- Covers the leads on a robot's fixed cable plate, carries the foot of a 42 mm conduit, and shows the machine's status.
- Datum: x rearwards from the shoulder axis, y across, heights from the plate's top.
- Plate: 6 thick, front round at 80 mm radius, back at x = 170, half width 85, corners 18; M5 threads at (0, ±66) and (154, ±69). The lid may not overhang it, as the arm swings past.
- Rubber trim 3 wide and 8 high runs round the joint.
- Connector panel on top: radius 62 about x = 92, flat side at x = 128; M4 screws at 54 mm radius, at 75, 135, 225 and 285°. Its fittings hang below it, within 47 mm of its centre and short of x = 122.
- Display: a pane 27.6 × 37.6 × 2, corners 6.3, centred on x = -28. Its board, 44 × 70, has M3 screws at x = -45 and -11, y = ±30, and its upper face at 38.6.
- Lamp and push button, M12 × 1, at (12, ±22).
- Indoors; 800 a year.

The lid is a shell with threads for a panel, a lamp, a button and a board. Sand-cast A356 gives those threads in the metal itself, and a pattern is cheap enough for 800 a year.

It draws off in one direction, with 1° of draft outside and 1.5° inside, so it narrows away from the plate. That alone does not keep it from overhanging: if it started at the plate's edge, it would be only 0.14 mm inside it just above the trim, and a sand casting of this size may come out 1 mm large on each side, which would put it 0.9 mm past. So the outside starts 1.5 mm inside the plate's edge, and a casting that large still stays 0.6 mm within it. The lid is 58 mm high, with a roof 7 mm thick and walls of at least 5.5 mm above the trim. In the roof an M12 × 1 thread gets seven turns and an M4 ten.

The four fixing screws would be long if their heads sat on top. They sit in counterbores 30 mm above the rim, where an M5 × 35 still reaches 5 mm into the plate. Posts inside carry the board at its height.

The rim is milled back for the trim, 8 mm high and to 3 mm inside the plate's edge. The trim is flush with the plate, and stands out 1.6 mm from the lid above it. The pane lies flush in a recess 2 mm deep, round an opening of 22 × 32 mm.

The model, in FreeCAD:

```python
"""Arm lid; z = 424 is the plate's top."""

import math
import FreeCAD as App
import Part
from FreeCAD import Vector

PITCH = {3: 0.5, 4: 0.7, 5: 0.8, 6: 1.0, 8: 1.25}
TAP_DRILL = {3: 2.5, 4: 3.3, 5: 4.2, 6: 5.0, 8: 6.8}
CLEAR = {3: 3.4, 4: 4.5, 5: 5.5, 6: 6.6, 8: 9}
COUNTERBORE = {3: 6, 4: 7.5, 5: 9.5, 6: 11, 8: 14}
ROOF_R = 3  # inside the castings


def polar(r, angle, centre=(0, 0)):
    return (centre[0] + r * math.cos(math.radians(angle)), centre[1] + r * math.sin(math.radians(angle)))


def both_sides(*points):
    return [(x, side * y) for x, y in points for side in (1, -1)]


SHEET_T = 2
TOWER_TOP = 418
ARM_R, ARM_REAR, ARM_HALF, ARM_CORNER_R, ARM_T = 80, 170, 85, 18, 6
LID_Z, LID_TOP, LID_WALL, LID_EDGE_R, TRIM_W, TRIM_H = TOWER_TOP + ARM_T, 482, 7, 5.5, 3, 8  # the edge's rounding ends short of the counterbores
LID_INSET = 1.5  # of the outside from the plate's edge: a sand casting may come out 1 mm large on each side
LID_SCREWS, LID_SCREW_Z = both_sides((0, 66), (154, 69)), 454
CONDUIT_X = 92
STATUS_X = -28
STATUS_Z = 461
STATUS_SCREWS = both_sides((-17, 30), (17, 30))
WINDOW, WINDOW_SEAT = (STATUS_X - 11, STATUS_X + 11, -16, 16, 3.5), 3
LAMP, BUTTON = (12, 22), (12, -22)
PANEL_FLAT = 36
PANEL_SCREW_R, PANEL_SCREW_ANGLES = 54, (75, 135, 225, 285)
PANEL_SCREWS = [polar(PANEL_SCREW_R, a) for a in PANEL_SCREW_ANGLES]
BOARD_T = 1.6


def line(a, b):
    return Part.makeLine(Vector(*a, 0), Vector(*b, 0))


def arc(centre, r, start, end):
    return Part.makeCircle(r, Vector(*centre, 0), Vector(0, 0, 1), start, end)


def rect(x0, x1, y0, y1, r):
    """A rectangle with rounded corners."""
    return Part.Wire([
        line((x0 + r, y0), (x1 - r, y0)),
        arc((x1 - r, y0 + r), r, 270, 360),
        line((x1, y0 + r), (x1, y1 - r)),
        arc((x1 - r, y1 - r), r, 0, 90),
        line((x1 - r, y1), (x0 + r, y1)),
        arc((x0 + r, y1 - r), r, 90, 180),
        line((x0, y1 - r), (x0, y0 + r)),
        arc((x0 + r, y0 + r), r, 180, 270),
    ])


def grown(box, by):
    x0, x1, y0, y1, r = box
    return (x0 - by, x1 + by, y0 - by, y1 + by, r + by)


def shifted(points, to):
    return [(x + to[0], y + to[1]) for x, y in points]


def slot(a, b, width):
    r = width / 2
    angle = math.degrees(math.atan2(b[1] - a[1], b[0] - a[0]))
    return Part.Wire([
        arc(b, r, angle - 90, angle + 90),
        line(polar(r, angle + 90, b), polar(r, angle + 90, a)),
        arc(a, r, angle + 90, angle + 270),
        line(polar(r, angle - 90, a), polar(r, angle - 90, b)),
    ])


def prism(wire, start, end):
    """Extrudes a profile from z = start to end."""
    return Part.Face(wire.translated(Vector(0, 0, start))).extrude(Vector(0, 0, end - start))


def drafted(plan, inset, start, end, draft):
    """A plan extruded from z = start to end, narrowing by the draft angle."""
    narrowing = abs(end - start) * math.tan(math.radians(draft))
    return Part.makeLoft([
        plan(inset).translated(Vector(0, 0, start)),
        plan(inset + narrowing).translated(Vector(0, 0, end)),
    ], True, True)


def holes(points, d, start, end):
    return [Part.makeCylinder(d / 2, end - start, Vector(x, y, start)) for x, y in points]


def top_edges(shape):
    return max(shape.Faces, key=lambda f: f.CenterOfMass.z).OuterWire.Edges


def arm_plan(inset):
    corner = (ARM_REAR - ARM_CORNER_R, ARM_HALF - ARM_CORNER_R)
    other = (corner[0], -corner[1])
    normal = math.degrees(math.atan2(corner[1], corner[0]) + math.acos((ARM_R - ARM_CORNER_R) / math.hypot(*corner)))
    r, corner_r = ARM_R - inset, ARM_CORNER_R - inset
    return Part.Wire([
        line((ARM_REAR - inset, other[1]), (ARM_REAR - inset, corner[1])),
        arc(corner, corner_r, 0, normal),
        line(polar(corner_r, normal, corner), polar(r, normal)),
        arc((0, 0), r, normal, 360 - normal),
        line(polar(r, -normal), polar(corner_r, -normal, other)),
        arc(other, corner_r, 360 - normal, 360),
    ])


def panel_plan(r, flat, corner=6):
    x = flat - corner
    y = math.sqrt((r - corner) ** 2 - x ** 2)
    angle = math.degrees(math.atan2(y, x))
    return Part.Wire([
        line((flat, -y), (flat, y)),
        arc((x, y), corner, 0, angle),
        arc((0, 0), r, angle, 360 - angle),
        arc((x, -y), corner, 360 - angle, 360),
    ])


def lid_opening():
    return panel_plan(48.5, PANEL_FLAT - 4, 9).translated(Vector(CONDUIT_X, 0, 0))


def lid_room():
    roof = LID_TOP - LID_WALL
    room = drafted(arm_plan, LID_WALL, LID_Z, roof, 1.5)
    room = room.makeFillet(ROOF_R, top_edges(room))
    for x, y in LID_SCREWS:
        a, b = (x, y), (x + (15 if x else 0), y * 1.25)
        room = room.cut(drafted(lambda inset: slot(a, b, 17 - 2 * inset), 0, LID_Z + (roof - LID_Z), LID_Z, 1.5))
    bottom = STATUS_Z + BOARD_T
    height = roof - bottom
    for x, y in shifted(STATUS_SCREWS, (STATUS_X, 0)):
        room = room.cut(Part.makeCone(4.5 - height * math.tan(math.radians(2)), 4.5, height, Vector(x, y, bottom)))
    return room


def lid_casting():
    """As cast; it parts at its lower rim."""
    casting = drafted(arm_plan, LID_INSET, LID_Z, LID_TOP, 1)
    casting = casting.makeFillet(LID_EDGE_R, top_edges(casting))
    return casting.cut(lid_room())


roof = LID_TOP - LID_WALL
rebate = prism(arm_plan(-1), LID_Z, LID_Z + TRIM_H).cut(prism(arm_plan(TRIM_W), LID_Z, LID_Z + TRIM_H))

part = lid_casting()
part = part.cut(rebate)
part = part.cut(holes(LID_SCREWS, CLEAR[5], LID_Z, LID_TOP))
part = part.cut(holes(LID_SCREWS, COUNTERBORE[5], LID_SCREW_Z, LID_TOP))
part = part.cut(prism(lid_opening(), roof, LID_TOP))
part = part.cut(holes(shifted(PANEL_SCREWS, (CONDUIT_X, 0)), 4, roof, LID_TOP))
part = part.cut(prism(rect(*WINDOW), roof, LID_TOP))
part = part.cut(prism(rect(*grown(WINDOW, WINDOW_SEAT)), LID_TOP - SHEET_T, LID_TOP))
part = part.cut(holes([LAMP, BUTTON], 12, roof, LID_TOP))

# Blind tapped holes, drilled two pitches deeper.
status_screws = shifted(STATUS_SCREWS, (STATUS_X, 0))
tap_start = STATUS_Z + BOARD_T
part = part.cut(holes(status_screws, 3, tap_start, tap_start + 8))
part = part.cut(holes(status_screws, TAP_DRILL[3], tap_start, tap_start + 8 + 2 * PITCH[3]))

result = part.removeSplitter()
Part.show(result)
```
